- Joins the left foot tray to the ankle pivot, turns with the foot and gives a little sideways.
- Datum: ankle axis, and the fixed outer washer's face; inward is towards the leg.
- Pivot: an 18 mm bush. Washers 42 mm across press on both faces.
- Stops: three fixed 6 mm pins above the pivot at radius 15, one upright and one 52° to either side. All must share the load. From a stance with the shank leaning 8° forward, the toes go 2° up and 10° down.
- Tray: flat wall 27.5 mm inward, with three M6 threads 16 mm apart, 81 mm below the axis, and 5 mm dowels 27 mm either side of the middle one. The front dowel's head is a diamond, 4.95 mm high and 4 mm along the row, and takes up error in the holes' distance.
- Floor: 95 mm below the axis.
- Load: 1,000 N at the tray's middle, 85.5 mm inward, or at its toe edge, 78 mm forward.
- 60 a year.

Sideways bending decides the thickness. From the middle of a 4 mm plate the load's lever is 83.5 mm, so 1,000 N gives 84 N m. Just below the bush the plate is about 46 mm wide: 6 × 84,000/(46 × 4²) = 685 MPa. Hard 301 spring steel yields at 965 MPa. A 3 mm plate would see over 1,200 MPa.

The blank is cut by laser and joggled on the brake, with 20 mm inner bends, to reach the tray's wall. It widens from 42 mm at the pivot to 68 mm at the tray, where the screws and dowels need the room.

At the toe edge 78 N m fall on the stops, 1.7 kN a pin if all three bear. Their curved slots are therefore milled in one set-up with the bush's hole, so that their ends meet the pins together. The dowels' holes are reamed, and take the shear of toe-off in place of the screws.

The model, in FreeCAD:

```python
"""Ankle plate left. The ankle's axis is Z, which points outward; Y points up and X to the heel. The fixed outer washer's face lies at z = -24.5."""

import math
import FreeCAD as App
import Part
from FreeCAD import Vector

ANKLE_HEIGHT = 95
ANKLE_RANGE = (-2, 10)
ANKLE_SET = 8  # forward lean of the shank of a wearer who stands on his crutches: the ankle's zero
CLEAR = {2.5: 2.9, 3: 3.4, 4: 4.5, 5: 5.5, 6: 6.6, 8: 9}
SHANK_WEB = 13
BAR_T = 10
BAR_HEAD_R = 21
BAR_FACE = SHANK_WEB + BAR_T
ANKLE_BUSH_D = 18
ANKLE_WASHER_T = 1.5
ANKLE_PIN = (6, 14)
ANKLE_PIN_R = 15
ANKLE_PIN_ANGLES = (38, 90, 142)
ANKLE_PLATE_T, ANKLE_PLATE_BEND, ANKLE_PLATE_JOG, ANKLE_PLATE_FOOT = 4, 20, (-28, -62), (34, -91)
TRAY_SIDE = -52
TREAD_T = 3
TRAY_SCREW_XS, TRAY_SCREW_Z = (-16, 0, 16), 11
TRAY_DOWEL, TRAY_DOWEL_XS = (5, 10), (-27, 27)  # they take the shear of toe-off


def polar(r, angle, centre=(0, 0)):
    return Vector(centre[0] + r * math.cos(math.radians(angle)), centre[1] + r * math.sin(math.radians(angle)), 0)


def belt(circles, closed=False):
    """The run of a taut line round circles (x, y, r): to the left where r is positive, to the right where it is negative; r = 0 is an end."""
    runs = []
    for (x0, y0, r0), (x1, y1, r1) in zip(circles, circles[1:] + circles[:closed]):
        side = math.degrees(math.atan2(y1 - y0, x1 - x0) + math.asin((r0 - r1) / math.hypot(x1 - x0, y1 - y0))) - 90
        runs.append((side, polar(r0, side, (x0, y0)), polar(r1, side, (x1, y1))))
    run = []
    for k, (side, start, end) in enumerate(runs):
        run.append(Part.LineSegment(start, end).toShape())
        if closed or k < len(runs) - 1:
            next_side, next_start, _ = runs[(k + 1) % len(runs)]
            x, y, r = circles[(k + 1) % len(circles)]
            turn = (next_side - side) % 360 if r > 0 else -((side - next_side) % 360)
            run.append(Part.Arc(end, polar(r, side + turn / 2, (x, y)), next_start).toShape())
    return run


def outline(circles):
    return Part.Face(Part.Wire(belt(circles, closed=True)))


def folded(points, radius):
    """The circles of a line through points whose corners are bent to this radius."""
    circles = [(*points[0], 0)]
    corners = [Vector(x, y, 0) for x, y in points]
    for before, corner, after in zip(corners, corners[1:], corners[2:]):
        a, b = (corner - before).normalize(), (after - corner).normalize()
        centre = corner + (b - a).normalize() * (radius / math.cos(a.getAngle(b) / 2))
        circles.append((centre.x, centre.y, math.copysign(radius, a.cross(b).z)))
    return circles + [(*points[-1], 0)]


def band(circles, thickness):
    """The section of a strip whose middle runs round these circles."""
    middle, sides = belt(circles), []
    ends = [(middle[0], middle[0].FirstParameter), (middle[-1], middle[-1].LastParameter)]
    for shift in (thickness / 2, -thickness / 2):
        first, last = [edge.valueAt(t) + edge.tangentAt(t).cross(Vector(0, 0, shift)) for edge, t in ends]
        sides.append((first, last, belt([(first.x, first.y, 0), *[(x, y, r + shift) for x, y, r in circles[1:-1]], (last.x, last.y, 0)])))
    (first0, last0, side0), (first1, last1, side1) = sides
    return Part.Face(Part.Wire([*side0, Part.LineSegment(last0, last1).toShape(), *reversed(side1), Part.LineSegment(first1, first0).toShape()]))


def holes(spots, d, z0, z1):
    return [Part.makeCylinder(d / 2, z1 - z0, Vector(x, y, z0)) for x, y in spots]


def track(radius, start, end, width):
    """A curved slot whose end centres lie at these angles."""
    middle, r = (start + end) / 2, width / 2
    inner, outer = radius - r, radius + r
    start_centre, end_centre = polar(radius, start), polar(radius, end)
    return Part.Face(Part.Wire([
        Part.Arc(polar(outer, start), polar(outer, middle), polar(outer, end)).toShape(),
        Part.Arc(polar(outer, end), end_centre + polar(r, end + 90), polar(inner, end)).toShape(),
        Part.Arc(polar(inner, end), polar(inner, middle), polar(inner, start)).toShape(),
        Part.Arc(polar(inner, start), start_centre + polar(r, start - 90), polar(outer, start)).toShape(),
    ]))


ANKLE_PLATE_Z = -BAR_FACE - ANKLE_WASHER_T - ANKLE_PLATE_T / 2
ANKLE_PLATE_RUN = folded([(BAR_HEAD_R + 1, ANKLE_PLATE_Z), (ANKLE_PLATE_JOG[0], ANKLE_PLATE_Z), (ANKLE_PLATE_JOG[1], TRAY_SIDE + ANKLE_PLATE_T / 2),
                          (ANKLE_PLATE_FOOT[1] - 1, TRAY_SIDE + ANKLE_PLATE_T / 2)], ANKLE_PLATE_BEND + ANKLE_PLATE_T / 2)
ANKLE_PLATE_SCREWS, ANKLE_PLATE_DOWELS = ([(x, TREAD_T + TRAY_SCREW_Z - ANKLE_HEIGHT) for x in xs] for xs in (TRAY_SCREW_XS, TRAY_DOWEL_XS))


def make_ankle_plate_right():
    """The stop slots are milled in one set-up with the bush's hole, so that all three pins meet their ends together."""
    x, y = ANKLE_PLATE_FOOT[0] - 4, ANKLE_PLATE_FOOT[1] + 4
    play = 0.3
    spare = math.degrees(play / 2 / ANKLE_PIN_R)
    bottom = TRAY_SIDE - 1
    half_width = ANKLE_PLATE_FOOT[0] + 1

    section = band(ANKLE_PLATE_RUN, ANKLE_PLATE_T)
    section.Placement = App.Placement(Vector(-half_width, 0, 0), App.Rotation(Vector(1, 1, 1), 120))
    strip = section.extrude(Vector(2 * half_width, 0, 0))

    blank = outline([(0, 0, BAR_HEAD_R), (-x, -73, 4), (-x, y, 4), (x, y, 4), (x, -73, 4)]).extrude(Vector(0, 0, bottom))
    plate = strip.common(blank)

    cutters = holes([(0, 0)], ANKLE_BUSH_D, bottom, 0)
    for a in ANKLE_PIN_ANGLES:
        slot = track(ANKLE_PIN_R, a - ANKLE_SET + ANKLE_RANGE[0] + spare, a - ANKLE_SET + ANKLE_RANGE[1] - spare, ANKLE_PIN[0] + play)
        cutters.append(slot.extrude(Vector(0, 0, bottom)))
    cutters += holes(ANKLE_PLATE_SCREWS, CLEAR[6], bottom, 0)
    cutters += holes(ANKLE_PLATE_DOWELS, TRAY_DOWEL[0], bottom, 0)
    return plate.cut(cutters)


result = make_ankle_plate_right().mirror(Vector(0, 0, 0), Vector(1, 0, 0))
Part.show(result)
```
